A pedal's bearing is set by a threaded cone and held by a locknut. Both are deep in a bore, where only one can be gripped at a time. This part sits between them and must keep the turning nut from dragging the cone out of its setting.

Sizes from the spindle's axis:
- Spindle thread: 7.94 mm outside diameter.
- Keyway along the spindle, open at its tip: 2 mm wide, with a flat floor 2.67 mm from the axis.
- Cone's end face: a hexagon 13 mm across flats.
- Nut: a hexagon 11 mm across flats.
- Surrounding bore: 20.3 mm.

Past the cone 8.3 mm of thread remains, and the nut takes 6.5 mm of it. The nut is tightened to between 6 and 9 N·m. The part works in grease. We use 300,000 a year.

The washer has to slide along the spindle but not turn on it, so its hole carries one tab that runs in the keyway.

The hole is 8.2 mm, 0.13 mm clear of the thread all round. The tab is 1.8 mm wide in the 2 mm slot. It reaches to 2.9 mm from the axis, 0.23 mm short of the slot's floor, and so overlaps the thread's outside by about 1 mm.

The outside is 13 mm, which covers the nut's corners and matches the cone's hexagon. A thickness of 1 mm leaves the nut its full length of thread.

It is stamped from hard spring steel strip, tumbled and blackened. Hard strip lets so small a tab resist bending, and its 0.5 mm corner radii suit the punch. Whether the tab stands 9 N·m is still to be tested.

CAD program (CadQuery, mm):

```python
"""Keyed washer."""

import cadquery as cq

WASHER_D, WASHER_T, WASHER_HOLE, TAB_W, TAB_REACH, TAB_R = 13, 1, 8.2, 1.8, 1.2, 0.5

tab = (
    cq.Workplane("XY")
    .center(0, -WASHER_HOLE / 2)
    .rect(TAB_W, 2 * TAB_REACH)
    .extrude(WASHER_T)
    .edges("|Z")
    .fillet(TAB_R)
)

washer = (
    cq.Workplane("XY")
    .circle(WASHER_D / 2)
    .circle(WASHER_HOLE / 2)
    .extrude(WASHER_T)
    .union(tab)
)

result = washer
```
